Three clamps on a light stand are tightened by hand, each with the same knob on an M5 hexagon bolt. Heights are from the face that bears on the clamp's washer.

- Bolts: 45 mm long for two of the clamps and 60 mm for the third. They must project 32.5 and 47.5 mm from the knob. The head is 8 mm across flats and 3.5 mm high.
- Washer: 10 mm across. The clamp's body next to it stands up to 4 mm higher than the washer, and the knob turns fully round.
- Torque: 1 N m in normal use, with an occasional hard twist of 2 N m.
- It is used with cold or gloved fingers, and should be black.
- Volume: 30,000 a year.

At 30,000 a year, a knob moulded straight over its bolt saves an assembly step. Glass-filled nylon (PA6-GF30) is stiff enough for the wings. The bolt's hexagon lies inside the plastic and carries the torque, so the joint does not rely on adhesion.

The wings are 35 mm across. A torque of 1 N m then needs about 30 N at each tip, which fingers can give.

A 10.5 mm neck holds the wings 11 mm off the washer. They clear the 4 mm of clamp body by 7 mm, and leave room for fingertips. The bolt's head starts 12.5 mm up, which gives both projections, and 3 mm of plastic covers it.

The top is crowned, with 1.8 mm rounded edges for the hand. Two pockets, 4.6 mm deep, core the wings from below, so that thick sections do not sink.

The part in CadQuery (millimetres):

```python
"""Wing knob."""

from math import cos, hypot, radians, sin, sqrt, tan
import cadquery as cq

EDGE = 0.5
FLATS = {4: 7, 5: 8}
BLEND = 0.8
DRAFT, CORE_DRAFT = 1.5, 3
KNOB_NECK_D, KNOB_NECK_H, KNOB_H = 10.5, 11, 19
WING_L, WING_TIP, WING_TIP_ARC, WING_CROWN, WING_ROUND = 35, 3.5, 130, 70, 1.8
WING_POCKET, WING_POCKET_X, WING_POCKET_H, KNOB_BOSS_R = (10.4, 12, 75), 9.3, 4.6, 6.3
COLLAR_BOLT_L = 45
BOLT_IN = 12.5


def pocket_outline(z):
    """The drafted pocket's outline at height z; its corners keep their centres."""
    width, length, slope = WING_POCKET
    a = radians(slope)
    r = BLEND - z * tan(radians(DRAFT))
    # distance from the knob's axis to the line of corner centres along a flank
    reach = (WING_POCKET_X - length / 2) * cos(a) + width / 2 * sin(a) - BLEND
    along = sqrt((KNOB_BOSS_R + BLEND) ** 2 - reach**2)
    inner_x, inner_y = reach * cos(a) + along * sin(a), reach * sin(a) - along * cos(a)
    outer_x = WING_POCKET_X + length / 2 - BLEND
    outer_y = (reach - outer_x * cos(a)) / sin(a)
    boss_r = KNOB_BOSS_R + BLEND - r
    k = boss_r / hypot(inner_x, inner_y)
    dx, dy = r * cos(a), r * sin(a)
    return (
        cq.Workplane("XY", origin=(0, 0, z))
        .moveTo(outer_x + r, -outer_y)
        .lineTo(outer_x + r, outer_y)
        .tangentArcPoint((outer_x + dx, outer_y + dy), relative=False)
        .lineTo(inner_x + dx, inner_y + dy)
        .tangentArcPoint((k * inner_x, k * inner_y), relative=False)
        .threePointArc((boss_r, 0), (k * inner_x, -k * inner_y))
        .tangentArcPoint((inner_x + dx, -inner_y - dy), relative=False)
        .lineTo(outer_x + dx, -outer_y - dy)
        .tangentArcPoint((outer_x + r, -outer_y), relative=False)
        .close()
        .val()
    )


def wing_pockets():
    pocket = cq.Workplane(
        obj=cq.Solid.makeLoft([pocket_outline(0), pocket_outline(WING_POCKET_H)], True)
    )
    pocket = pocket.faces(">Z").edges().fillet(EDGE).translate((0, 0, KNOB_NECK_H))
    return pocket.union(pocket.rotate((0, 0, 0), (0, 0, 1), 180))


def wing_outline(height):
    """The drafted wings' outline at a height above their underside."""
    r = WING_TIP - height * tan(radians(CORE_DRAFT))
    a = radians(WING_TIP_ARC / 2)
    tip_x = WING_L / 2 - WING_TIP
    x, y = tip_x + r * cos(a), r * sin(a)
    middle = tip_x * (1 / cos(a) - tan(a)) + r
    return (
        cq.Workplane("XY", origin=(0, 0, KNOB_NECK_H + height))
        .moveTo(x, -y)
        .threePointArc((tip_x + r, 0), (x, y))
        .threePointArc((0, middle), (-x, y))
        .threePointArc((-tip_x - r, 0), (-x, -y))
        .threePointArc((0, -middle), (x, -y))
        .close()
        .val()
    )


def knob_blank():
    """The knob's outside: a crowned lens on a neck, with the wings cored from below."""
    blank = cq.Workplane(
        obj=cq.Solid.makeLoft([wing_outline(0), wing_outline(KNOB_NECK_H)], True)
    )
    crown = cq.Workplane("XZ", origin=(0, 0, KNOB_H - WING_CROWN)).cylinder(WING_L, WING_CROWN)
    blank = blank.intersect(crown).faces(">Z").edges().fillet(WING_ROUND)
    neck = cq.Solid.makeCone(
        KNOB_NECK_D / 2, KNOB_NECK_D / 2 + KNOB_NECK_H * tan(radians(DRAFT)), KNOB_NECK_H
    )
    blank = blank.union(cq.Workplane(obj=neck))
    # the edge at which the neck grows out of the underside
    blank = blank.edges(cq.selectors.NearestToPointSelector((0, 0, KNOB_NECK_H))).fillet(EDGE)
    return blank.cut(wing_pockets())


def make_knob_bolt(length):
    """ISO 4017 M5; its hexagon takes the knob's torque."""
    head = cq.Workplane("XY").polygon(6, FLATS[5] / cos(radians(30))).extrude(3.5)
    shank = cq.Workplane("XY").circle(5 / 2).extrude(-length).faces("<Z").edges().chamfer(EDGE)
    return head.union(shank)


knob = knob_blank().cut(make_knob_bolt(COLLAR_BOLT_L).translate((0, 0, BOLT_IN)))

result = knob
```
